A pan round a vibrating bowl catches rejected screws, 5 × 25 mm, which travel clockwise. This part closes the pan's front and steers them through a window back into the bowl.

Radii are from the bowl's axis, heights from its underside, angles anticlockwise from the right.

- Bowl's wall: radii 104.5 to 106 mm. The window spans −100° to −70° and heights 15 to 32 mm.
- Pan's wall: 164 mm outside radius. It ends at −40.8° with its rim at 63 mm.
- Pan's floor: at 16 mm by the window's −100° edge, falling 3.5° toward −112°.
- An outlet rail crosses overhead between 134 and 148 mm radius, its underside at 53 mm. Keep clear of it.
- Screws must find no corner to lodge in.
- The neighbours are stainless 304 sheet and shake together, 0.2° each way at 100 Hz.
- 120 a year.

Clockwise-moving screws have to leave a 164 mm circle and enter a 106 mm one. The front does this with one rounded corner and one straight run, so it is laser-cut from 1.5 mm stainless 304 and rolled only at the corner.

The corner has a radius of 45 mm and turns 59°. It continues the pan's wall smoothly, so a 25 mm screw slides round it. The straight run, 102 mm long, then meets the bowl as a tangent at −100°, the far edge of the window.

Its last 19 mm are a tongue, cut down to 31.9 mm to fit under the window's top edge at 32 mm. It lies in the opening and scrapes the screws inward.

The rim slopes from 52 down to 45 mm where the outlet crosses, which leaves 4 to 8 mm under it. Beyond the outlet it climbs within 26° of the corner to the pan's 63 mm. The lower edge follows the sloping floor.

It is painted outside and lined inside after welding.

CAD program (build123d, mm):

```python
"""Pan front. Built about the axis of its round corner, from which it runs to the bowl's wall as a tangent. Its tongue goes through the window, and scrapes the screws back in."""

import math
from collections import namedtuple
from build123d import *

HOME = Location()
CUT = Mode.SUBTRACT
SIDES = {"left": -1, "right": 1}


def polar(radius, angle, centre=(0, 0)):
    return centre[0] + radius * math.cos(math.radians(angle)), centre[1] + radius * math.sin(math.radians(angle))


def tan(angle):
    return math.tan(math.radians(angle))


def sloping(through, toward, angle):
    """A plane that falls by this angle toward a bearing."""
    return Plane(origin=through, z_dir=(*polar(tan(angle), toward), 1))


SUB_AT = {"left": (-574, 100, 107), "right": (579, 121, 137)}
BOWL_AT = {"left": (-579, 121), "right": (590, 140)}
TOP_FRAME_Z = (167, 175)
Coil = namedtuple("Coil", "r z start sweep rise")  # a helix from its lower end; the sweep is negative for clockwise
BOWL_T = 1.5
SEAM = 0.1
BOWL_R = {"left": 114, "right": 106}
PAN_R = 164
PAN_FRONT = -100
PAN_LOW_RIM = (63, 76)
PAN_CORNER_R, PAN_NOTCH = 45, (70, 45, 26)  # the front's rim dips under the outlet: from where, down to what height, and the angle of the corner in which it climbs again
PAN_CORNER = round(math.degrees(math.acos((BOWL_R["right"] - PAN_CORNER_R) / (PAN_R - PAN_CORNER_R))), 2)
PAN_ANGLES = (PAN_FRONT + PAN_CORNER, 186)
PAN_FLAT = polar(PAN_R - PAN_CORNER_R, PAN_CORNER)[1]
RETURN_Z = (15, 32)
RETURN_TONGUE = 19
PAN_PLANES = {"upper": sloping((0, 0, 45), 40, 3), "lower": sloping((*polar(BOWL_R["right"], PAN_FRONT), 16), -112, 3.5)}  # both fall toward the window
TRACK_Z = (365, 377)
DRIVES = {side: Pos(*BOWL_AT[side], SUB_AT[side][2]) for side in SIDES}
BOWLS = {side: DRIVES[side] * Pos(0, 0, TOP_FRAME_Z[1]) for side in SIDES}
OUTLET_Z = {side: tuple(z - BOWLS[side].position.Z for z in TRACK_Z) for side in SIDES}
PAN_BEND = Pos(*polar(PAN_R - PAN_CORNER_R, PAN_ANGLES[0])) * Rot(0, 0, PAN_FRONT)


def outline(corners):
    """A sketch through corners (u, v) or (u, v, radius)."""
    turning = sum(a[0] * b[1] - a[1] * b[0] for a, b in zip(corners, [*corners[1:], corners[0]]))
    with BuildSketch() as sketch:
        Polygon(*(c[:2] for c in (corners if turning > 0 else corners[::-1])), align=None)
        for u, v, radius in (c for c in corners if len(c) == 3):
            fillet(sketch.vertices().sort_by_distance((u, v, 0))[0], radius)
    return sketch.sketch


def oblong(us, vs, radius=0):
    return outline([(u, v, radius) if radius else (u, v) for u, v in ((us[0], vs[0]), (us[1], vs[0]), (us[1], vs[1]), (us[0], vs[1]))])


def sector(radii, angles, centre=(0, 0)):
    with BuildSketch() as sketch:
        with BuildLine():
            for radius in radii:
                CenterArc(centre, radius, angles[0], angles[1] - angles[0])
            for angle in angles:
                Line(*(polar(radius, angle, centre) for radius in radii))
        make_face()
    return sketch.sketch


def pad(sketch, axis, span, mode=Mode.ADD, at=HOME):
    """Extrudes a sketch over a span of the axis. Its u, v are y, z along "x"; x, z along "y"; x, y along "z"."""
    plane = {"x": Plane.YZ.offset(min(span)), "y": Plane.XZ.offset(-max(span)), "z": Plane.XY.offset(min(span))}[axis]
    place = at * plane.location
    extrude(place * sketch, amount=abs(span[1] - span[0]), dir=Plane(place).z_dir, mode=mode)


def wind(section, coil, mode=Mode.ADD):
    """Sweeps a section, drawn about its middle, upward along a coil."""
    path = Edge.make_helix(coil.rise * 360 / abs(coil.sweep), coil.rise, coil.r, center=(0, 0, coil.z), lefthand=coil.sweep < 0)
    steps, start = math.ceil(abs(coil.sweep) / 90), Rot(0, 0, coil.start)
    path = Wire([path.trim(k / steps, (k + 1) / steps) for k in range(steps)])
    sweep(start * (Plane.XZ * Pos(coil.r, coil.z) * section), start * path, is_frenet=True, mode=mode)


(dip, low, climb), xs, high = PAN_NOTCH, (PAN_CORNER_R - BOWL_T, PAN_CORNER_R), PAN_LOW_RIM[0]
tongue, under = RETURN_Z[1] - SEAM, OUTLET_Z["right"][0] - 1
side = [(0, 0), (PAN_FLAT, 0), (PAN_FLAT, low), (dip, under), (RETURN_TONGUE, under), (RETURN_TONGUE, tongue), (0, tongue)]
with BuildPart() as part:
    pad(sector(xs, (0, PAN_CORNER - SEAM)), "z", (0, high))
    wind(oblong((-5, 3), (0, high)), Coil(PAN_CORNER_R, low, 0, climb, high - low + 1), CUT)
    pad(outline([(y - PAN_FLAT, z) for y, z in side]), "x", xs)
    split(bisect_by=Plane(PAN_BEND.inverse() * PAN_PLANES["lower"].location), keep=Keep.TOP)

result = part.part
```
